Front end of a 25 mm motor: this part ties housing, central sleeve and gearhead together. The datum is its front face, and distances run rearward.

The steel housing begins at 2.5 mm: 25 mm outside, 20.2 mm bore, with six dovetail notches 2 mm deep, widening from 7 to 8.4 mm. One notch lies on the housing's seam. A steel sleeve of 9.96 mm runs through the centre, with a groove down to 9.2 mm from 1.2 to 3.2 mm and a knurl beside it. On the sleeve, from 7.5 mm, sits a ring magnet with a keyway 2.1 mm wide and 1.2 mm deep, which must stand 90° from the seam.

The winding, 17 mm inside and 19.24 mm outside, spins from 5.1 mm on and gets hot. The gearhead is held by three M2 screws on a 17 mm circle, 30° off the notches, reaching in 4 mm.

Torque is 0.05 N m. Sleeve and housing must stay coaxial. 20,000 a year.

I mould the flange directly onto housing and sleeve. The mould then sets them coaxial, and plastic fills the dovetails and the sleeve's groove and knurl, so no separate fasteners are needed. The groove holds the sleeve lengthwise, the knurl against the torque. PPS-GF40 stands the winding's heat and stays stiff under the screws.

A 25 mm rim, 2.5 mm thick, covers the housing's edge. Behind it a plug fills the bore to 4.5 mm, leaving 0.6 mm to the winding. The three M2 threads go right through it, so the screws have 4 mm of engagement.

Six blind holes, 2.6 mm wide and 3 mm deep from the rear, thin the thick section. They lie between the screws, with about 2 mm of plastic to each thread.

A 2 mm lug beside the sleeve reaches back to 8.5 mm, 1 mm into the magnet's keyway, and sets the poles. It ends at 7 mm radius, 1.5 mm inside the winding.

The small pocket in each dovetail key is left by mould slides, which hold the housing during the shot.

The model, in FreeCAD:

```python
"""Motor flange. Moulded onto the housing and the magnet sleeve."""

import math
import FreeCAD as App
import Part
from FreeCAD import Vector

LEAD_IN = 0.3
GLUE_PLAY, MOULD_PLAY = 0.04, 0.2
SCREW_D = 2
SCREWS = 3
SCREW_CIRCLE = 17
MOTOR_D = 25
MOTOR_RIM = 2.5
KEYS, KEY_MOUTH, KEY_ROOT, KEY_DEPTH = 6, 7, 8.4, 2
POCKET_W, POCKET_L, POCKET_FROM, POCKET_DEPTH = 2.8, 1.5, 2, 1.5
HOUSING_BORE = 20.2
CORE_D, CORE_DEPTH, CORE_CIRCLE = 2.6, 3, 15.6
MOTOR_PILOT_D = 10
SLEEVE_HEAD = 7.5
ANCHOR_D, ANCHOR_FROM, ANCHOR_W = 9.2, 1.2, 2  # groove that the flange is moulded into
LUG_W = 2
LUG_R = 7
LUG_CLOCK = 90
KEYWAY_DEPTH = 1.2
MOTOR_FLANGE_T = MOTOR_RIM + KEY_DEPTH
DRAFT = 1
Z = Vector(0, 0, 1)


def rod(d, start, end):
    """A round feature on z."""
    return Part.makeCylinder(d / 2, end - start, Vector(0, 0, start))


def polar(r, degrees):
    return r * math.cos(math.radians(degrees)), r * math.sin(math.radians(degrees))


def radial(outline):
    """An outline (across, along z) on the housing at +x, carried toward the axis through the wall."""
    levels = (0.45 * HOUSING_BORE, 0.52 * MOTOR_D)
    return Part.makeLoft([Part.makePolygon([Vector(x, u * 2 * x / MOTOR_D, z) for u, z in outline + outline[:1]]) for x in levels], True, True)


def dovetail(start):
    """A key of the motor flange, or its notch in the housing, whose edge lies at start."""
    flare = (KEY_ROOT - KEY_MOUTH) / 2 / KEY_DEPTH
    corners = [(KEY_MOUTH / 2 - flare, start - 1), (KEY_ROOT / 2, start + KEY_DEPTH)]
    return radial(corners + [(-u, z) for u, z in corners[::-1]])


def key_pockets():
    """A pocket in each key. Those of the four slanted keys run along y, the way of their slides"""
    pockets = Part.makeBox(2 * MOTOR_D, POCKET_W, POCKET_L, Vector(-MOTOR_D, -POCKET_W / 2, POCKET_FROM))
    slanted_w = POCKET_W * math.sin(math.radians(360 / KEYS))
    x = polar(MOTOR_D / 2, 360 / KEYS)[0]
    pockets = pockets.multiFuse([
        Part.makeBox(slanted_w, 2 * MOTOR_D, POCKET_L, Vector(side * x - slanted_w / 2, -MOTOR_D, POCKET_FROM))
        for side in (-1, 1)
    ])
    return pockets.cut(rod(MOTOR_D - 2 * POCKET_DEPTH, 0, MOTOR_FLANGE_T))


def magnet_lug():
    top = SLEEVE_HEAD + KEYWAY_DEPTH - MOULD_PLAY
    profiles = []
    for z in (MOTOR_FLANGE_T, top):
        inset = (z - MOTOR_FLANGE_T) * math.tan(math.radians(DRAFT / 2))
        x0, x1, y = inset, LUG_R - inset, LUG_W / 2 - inset
        profiles.append(Part.makePolygon([Vector(x0, -y, z), Vector(x1, -y, z), Vector(x1, y, z), Vector(x0, y, z), Vector(x0, -y, z)]))
    lug = Part.makeLoft(profiles, True, True)
    lug = lug.makeChamfer(LEAD_IN, [e for e in lug.Edges if e.CenterOfMass.z > top - 0.01])
    lug = lug.rotated(Vector(0, 0, 0), Z, LUG_CLOCK)
    return lug.cut(rod(MOTOR_PILOT_D - GLUE_PLAY, 0, SLEEVE_HEAD + KEYWAY_DEPTH))


tapped = True

key, pockets, lug = dovetail(MOTOR_RIM), key_pockets(), magnet_lug()
keys = [
    key.rotated(Vector(0, 0, 0), Z, i * 360 / KEYS).common(rod(MOTOR_D, 0, MOTOR_FLANGE_T))
    for i in range(KEYS)
]
flange = rod(MOTOR_D, 0, MOTOR_RIM).multiFuse(keys + [rod(HOUSING_BORE, 0, MOTOR_FLANGE_T), lug])
flange = flange.removeSplitter()
flange = flange.cut(rod(ANCHOR_D, 0, MOTOR_FLANGE_T))
flange = flange.cut(rod(MOTOR_PILOT_D - GLUE_PLAY, 0, ANCHOR_FROM))
flange = flange.cut(rod(MOTOR_PILOT_D - GLUE_PLAY, ANCHOR_FROM + ANCHOR_W, SLEEVE_HEAD + KEYWAY_DEPTH))
flange = flange.cut(pockets)
for i in range(KEYS):
    x, y = polar(CORE_CIRCLE / 2, i * 360 / KEYS)
    flange = flange.cut(Part.makeCylinder(CORE_D / 2, CORE_DEPTH, Vector(x, y, MOTOR_FLANGE_T - CORE_DEPTH)))
if tapped:
    for i in range(SCREWS):
        x, y = polar(SCREW_CIRCLE / 2, 180 / KEYS + i * 360 / SCREWS)
        flange = flange.cut(Part.makeCylinder(SCREW_D / 2, MOTOR_FLANGE_T, Vector(x, y, 0)))

result = flange.removeSplitter()
Part.show(result)
```
